Each drive wheel of a warehouse robot, 650 kg loaded, hangs on a wheel reducer, and this part joins that reducer to the frame. Taking the axle as datum, the frame offers two flat upright seats, 30 mm wide and centred 150 mm ahead and behind, each with M8 threads at -45, 0 and +45 mm in height. The reducer enters from the wheel side: it has a 104 mm spigot, and a 130 mm flange with six M6 screws on a 117 mm circle, the first at 30°. Its motor begins 22 mm behind the flange's seat, and the wheel's middle plane lies 34.5 mm in front of it. The wheel can bear 2.3 kN and give 100 N m. Two go into each robot, 400 a year.

The wheel's overhang governs. With a 10 mm plate its load acts 44.5 mm from the uprights, so 2.3 kN makes a couple of 102 N m. The M8 rows lie 90 mm apart, which keeps the pull on each lower screw near 0.6 kN.

The plate is 330 x 132 mm S235. Its 104 mm bore centres the reducer and has a 0.5 mm lead-in on the wheel side. The six M6 threads are cut in the plate itself, so the reducer bolts on from outside without nuts.

Two upright windows, 44 x 84 mm, take out about 0.5 kg. The 24 mm strips left above and below each window carry half the couple as 470 N on arms 108 mm apart, which bends them to 26 MPa.

The outline is laser-cut; the bore, whose fit sets the wheel's position, and the threads are then machined.

The part in CadQuery (millimetres):

```python
"""Drive plate, drawn lying flat: x runs along the robot, y is height and z points to the wheel. The origin is on the axle, level with the frame's seats."""

import math
import cadquery as cq

SIDES = (-1, 1)
CLEAR = {3: 3.4, 4: 4.5, 5: 5.5, 6: 6.6, 8: 9, 10: 11}  # ISO 273 medium


def sin(degrees):
    return math.sin(math.radians(degrees))


def cos(degrees):
    return math.cos(math.radians(degrees))


def circle_of(count, diameter, start=0.0):
    """Points on a bolt circle."""
    return [(diameter / 2 * cos(start + k * 360 / count), diameter / 2 * sin(start + k * 360 / count)) for k in range(count)]


WHEEL_D = 200
AXLE_Z = WHEEL_D / 2
UPRIGHT = (35, 30)
UPRIGHT_Y = 150
UPRIGHT_HOLES_Z = (55, 100, 145)
PLATE_T = 10
PLATE_H = 132
DRIVE_SPIGOT = 104
DRIVE_BOLTS = circle_of(6, 117, 30)
DRIVE_PLATE_HOLES = [(side * UPRIGHT_Y, z - AXLE_Z) for side in SIDES for z in UPRIGHT_HOLES_Z]

plate = (
    cq.Workplane("XY")
    .rect(2 * UPRIGHT_Y + UPRIGHT[1], PLATE_H)
    .extrude(PLATE_T)
    .edges("|Z")
    .fillet(5)
    .faces(">Z")
    .workplane(origin=(0, 0, PLATE_T))
    .cskHole(DRIVE_SPIGOT, DRIVE_SPIGOT + 1, 90)
    .rarray(200, 1, 2, 1)
    .slot2D(84, 44, 90)
    .cutThruAll()
    .pushPoints(DRIVE_BOLTS)
    .hole(6)
    .pushPoints(DRIVE_PLATE_HOLES)
    .hole(CLEAR[8])
)

result = plate
```
